An optical encoder hangs on the end of a motor shaft by its own two bearings; this part holds them and the reading side. Datum: the face under the detector board, and the axis. Depths run toward the motor.

- Bearings 6 x 13 x 5: one at depth 0 to 5, its outer ring bonded; one at 10 to 15, free to slide on a wave washer 0.8 high that gives 15 N.
- Detector board: flat on the datum, reading a disc 0.15 mm away, M2 screws at (±9, -18.3). Solder joints stand proud along y = -21.9, 9.5 mm wide.
- Dust ring, 51.2 across: four M2.5 screws at 45 degrees on a 46 circle.
- Torque arm: lies at depth 6, with a 21 mm hole round the axis, two M3 screws on a 39 circle at 150 and 330 degrees.
- The bearing end enters an 18 mm bore, which begins at depth 7.5, and mustn't touch it.
- Up to 100 °C. 20,000 a year.

The disc runs only 0.15 mm from its reader, so the board's face must be square to the bearings. Both open to the same side and can be turned in one clamping. The boss and the pads are turned from the other side, and the rest stays as cast in A380, which suits the volume.

A flange 52 mm across and 4 mm thick carries board and dust ring. From it a boss runs to depth 17. From depth 6 on it is turned to 17.4 mm, with 0.3 mm of air round it in the 18 mm bore. Its root stays as cast, 18.9 mm across; it ends level with the pads, 1.5 mm short of the bore, and the torque arm's 21 mm hole keeps the arm off it.

The bonded bearing's seat is 13.02 mm, to leave room for adhesive; the sliding one's is 13. A lip with a 10 mm bore backs the wave washer at depth 15.8.

Two pads, 7 mm across, stand 2 mm off the flange, so the torque arm touches only there. A pocket 1.5 mm deep keeps the solder joints off the metal. The screws go into through threads.

CAD program (CadQuery, mm):

```python
"""Encoder housing. Its z is 0 at the flange's motor side and runs rearward, away from the motor: the datum face is at z = 4, and depth is 4 - z."""

import cadquery as cq
from math import cos, radians, sin

BODY = 80
SEAM, LEAD = 0.3, 0.5  # edge break at a seam, lead-in of a bore
STOCK = 0.5  # on the machined faces of castings
DRAFT = 1.5
CORE_DRAFT = 3
CAST_R = 0.6
POST_ANGLES = (60, 240)
ENCODER_AT, ENCODER_T, ENCODER_D, ENCODER_BOSS_D, ENCODER_BOSS, ENCODER_PAD, PAD_D = 166, 4, 52, 17.4, 13, 2, 7
ENCODER_BEARING, ENCODER_LIP_D, BEARING_BOND = (6, 13, 5), 10, 0.02  # two 686; the rear one is bonded, the front one slides
ENCODER_SPACER, ENCODER_WAVE = (8, 6.1, 5), (12.6, 10, 0.2, 0.8)  # the washer gives 15 N at this height, and is 1.2 high when free
ENCODER_FACE_AT = ENCODER_AT + ENCODER_T
ENCODER_BEARINGS_AT = (ENCODER_FACE_AT - 2 * ENCODER_BEARING[2] - ENCODER_SPACER[2], ENCODER_FACE_AT - ENCODER_BEARING[2])
FLEXURE = (48, 40)
FLEXURE_BEAM = 1
SENSOR_SCREW = (9, -18.3)
HEADER_Y = -21.9
DUST_CIRCLE = 46


def polar(radius, angle):
    return radius * cos(radians(angle)), radius * sin(radians(angle))


def round_about(diameter, angles):
    return [polar(diameter / 2, a) for a in angles]


PAD_SPOTS = round_about(FLEXURE[1] - FLEXURE_BEAM, [a + 90 for a in POST_ANGLES])
DUST_SPOTS = round_about(DUST_CIRCLE, range(45, 360, 90))
SENSOR_SPOTS = [(side * SENSOR_SCREW[0], SENSOR_SCREW[1]) for side in (-1, 1)]


def turned(points):
    """Half a section through the axis, from (radius, z) points, revolved about the axis."""
    return cq.Workplane("XZ").polyline(points).close().revolve(360, (0, 0, 0), (0, 1, 0))


def outside(contour, way):
    """All that lies outside and beyond a turned contour, which runs from the axis outward."""
    beyond = contour[0][1] + way * 3 * STOCK
    return turned([(contour[0][0], beyond), *contour, (BODY, contour[-1][1]), (BODY, beyond)])


def inside(contour):
    return turned([(0, contour[0][1]), *contour, (0, contour[-1][1])])


ENCODER_BOSS_END = -ENCODER_BOSS
ENCODER_SEAT_END = ENCODER_BEARINGS_AT[0] - ENCODER_WAVE[3] - ENCODER_AT
ENCODER_BOSS_CONTOUR = [(0, ENCODER_BOSS_END), (ENCODER_BOSS_D / 2 - LEAD, ENCODER_BOSS_END),
                        (ENCODER_BOSS_D / 2, ENCODER_BOSS_END + LEAD), (ENCODER_BOSS_D / 2, -ENCODER_PAD)]
ENCODER_SEAT_R, BOND_SEAT_END = (ENCODER_BEARING[1] + BEARING_BOND) / 2, ENCODER_T - ENCODER_BEARING[2] - 1
ENCODER_SEAT_CONTOUR = [(ENCODER_SEAT_R + SEAM, ENCODER_T), (ENCODER_SEAT_R, ENCODER_T - SEAM), (ENCODER_SEAT_R, BOND_SEAT_END),
                        (ENCODER_BEARING[1] / 2, BOND_SEAT_END - LEAD), (ENCODER_BEARING[1] / 2, ENCODER_SEAT_END),
                        (ENCODER_LIP_D / 2, ENCODER_SEAT_END), (ENCODER_LIP_D / 2, ENCODER_BOSS_END)]

RELIEF_FLOOR = ENCODER_T - 1.5


def is_cast_corner(edge):
    """The feet of the boss and the pads, and the rim of the relief's floor."""
    z = edge.Center().z
    if abs(z - RELIEF_FLOOR) < 0.01:
        return True
    return abs(z) < 0.01 and edge.geomType() == "CIRCLE" and edge.radius() < ENCODER_BOSS_D


flange = (
    cq.Workplane("XY", origin=(0, 0, ENCODER_T + STOCK))
    .circle(ENCODER_D / 2)
    .extrude(-(ENCODER_T + STOCK), taper=CORE_DRAFT)
)
boss = (
    cq.Workplane("XY")
    .circle((ENCODER_BOSS_D + 3 * STOCK) / 2)
    .extrude(ENCODER_BOSS_END - STOCK, taper=DRAFT)
)
pads = (
    cq.Workplane("XY")
    .pushPoints(PAD_SPOTS)
    .circle(PAD_D / 2)
    .extrude(-ENCODER_PAD - STOCK, taper=CORE_DRAFT)
)
relief = (  # under the header's solder joints
    cq.Workplane("XY", origin=(0, HEADER_Y, ENCODER_T + STOCK))
    .slot2D(12, 3.6)
    .extrude(RELIEF_FLOOR - ENCODER_T - STOCK, taper=7)
)
casting = flange.union(boss).union(pads).cut(relief).edges().filter(is_cast_corner).fillet(CAST_R)

housing = (
    casting
    .cut(cq.Workplane("XY", origin=(0, 0, ENCODER_T)).circle(BODY).extrude(2 * STOCK))
    .cut(outside(ENCODER_BOSS_CONTOUR, -1))
    .cut(inside(ENCODER_SEAT_CONTOUR))
    .faces(">Z").workplane(origin=(0, 0, 0))
    .pushPoints(PAD_SPOTS).hole(3)  # M3
    .pushPoints(DUST_SPOTS).hole(2.5)  # M2.5
    .pushPoints(SENSOR_SPOTS).hole(2)  # M2
)

result = housing
```
